- Function: the top of a drone motor's spinning bell. It joins magnet can, shaft and propeller mount, and must let air through to the windings.
- Datum: z 0 is the top of the shim on the upper bearing; that shim, 5.6 across, runs against this part.
- Magnet can: steel, 26.8 inside, 28.4 outside, upper edge at z -0.5; bonded.
- Windings reach z -2, out to radius 11.
- Shaft: ground steel, 4.03 from z 0 to 3.8, and 4.00 elsewhere.
- Propeller mount: 20.6 across, seated at z 3.8. Two M1.6 screws, opposite each other at radius 7.6, reach 2.9 below that seat.
- A coil spring of 5.4 outside and 0.5 wire stands round the shaft on top. It must stay there when the propeller is off.
- Up to 6,000 rpm, 0.15 N m and 7.2 N of lift.
- 80,000 a year.

Everything here must run true to one axis at 6,000 rpm, so I turn the cap from 6061-T6 bar and drill its holes afterwards.

A skirt of 26.76 mm enters the can by 1.5 mm and centres it, while a shoulder rests on the can's edge. The bore is 4.00, so the shaft's thicker part sits 0.03 tight. That fit holds the lift. The propeller's torque doesn't pass through it: it goes from the two M1.6 screws straight to the can, at 150 / 15.2, or about 10 N a screw.

The disc is 3.8 mm thick, which gives the screws their full 2.9 mm of thread. Round the bore is a seat 5.34 across and 0.6 deep. The spring's end coil is pressed in there and stays.

Sixteen 2.4 mm holes at radius 11 let air out above the windings. The mount's edge covers their inner 0.5 mm; further out they would run into the bevelled rim.

CAD program (CadQuery, mm):

```python
"""Motor cap. The brief's z 0, the top of the shim, is z 22.5 here."""

import math
import cadquery as cq

MOTOR = 28.4
TUBE_TOP = 22.2
CAN = (3, 22)
CAN_BORE = 26.8
CAP_TOP = 26.3
CAP_VENTS = (16, 2.4, 11)
SHAFT = 4
SHIM = 0.3
MOUNT_SCREW = (7.6, 35)
SPRING_SEAT = (5.34, 0.6)


def polar(r, angle):
    return r * math.cos(math.radians(angle)), r * math.sin(math.radians(angle))


MOUNT_SCREWS = [polar(MOUNT_SCREW[0], MOUNT_SCREW[1] + turn) for turn in (0, 180)]
CAP_UNDER, CAP_SKIRT = TUBE_TOP + SHIM, CAN[1] - 1.5
CAP_PROFILE = [(SHAFT / 2, CAP_UNDER + 0.2), (SHAFT / 2 + 0.2, CAP_UNDER), (12.4, CAP_UNDER), (12.4, CAP_SKIRT), (CAN_BORE / 2 - 0.22, CAP_SKIRT), (CAN_BORE / 2 - 0.02, CAP_SKIRT + 0.2), (CAN_BORE / 2 - 0.02, CAN[1]),
               (MOTOR / 2, CAN[1]), (MOTOR / 2, CAP_TOP - 1.5), (MOTOR / 2 - 0.9, CAP_TOP - 0.5), (12.6, CAP_TOP), (SPRING_SEAT[0] / 2 + 0.1, CAP_TOP), (SPRING_SEAT[0] / 2, CAP_TOP - 0.1),
               (SPRING_SEAT[0] / 2, CAP_TOP - SPRING_SEAT[1]), (SHAFT / 2, CAP_TOP - SPRING_SEAT[1])]

count, d, radius = CAP_VENTS
cap = cq.Workplane("XZ").polyline(CAP_PROFILE).close().revolve(360, (0, 0, 0), (0, 1, 0))
holes = (
    cq.Workplane("XY").workplane(offset=CAP_UNDER)
    .polarArray(radius, 0, 360, count).circle(d / 2)
    .pushPoints(MOUNT_SCREWS).circle(0.8)
    .extrude(CAP_TOP - CAP_UNDER)
)

result = cap.cut(holes)
```
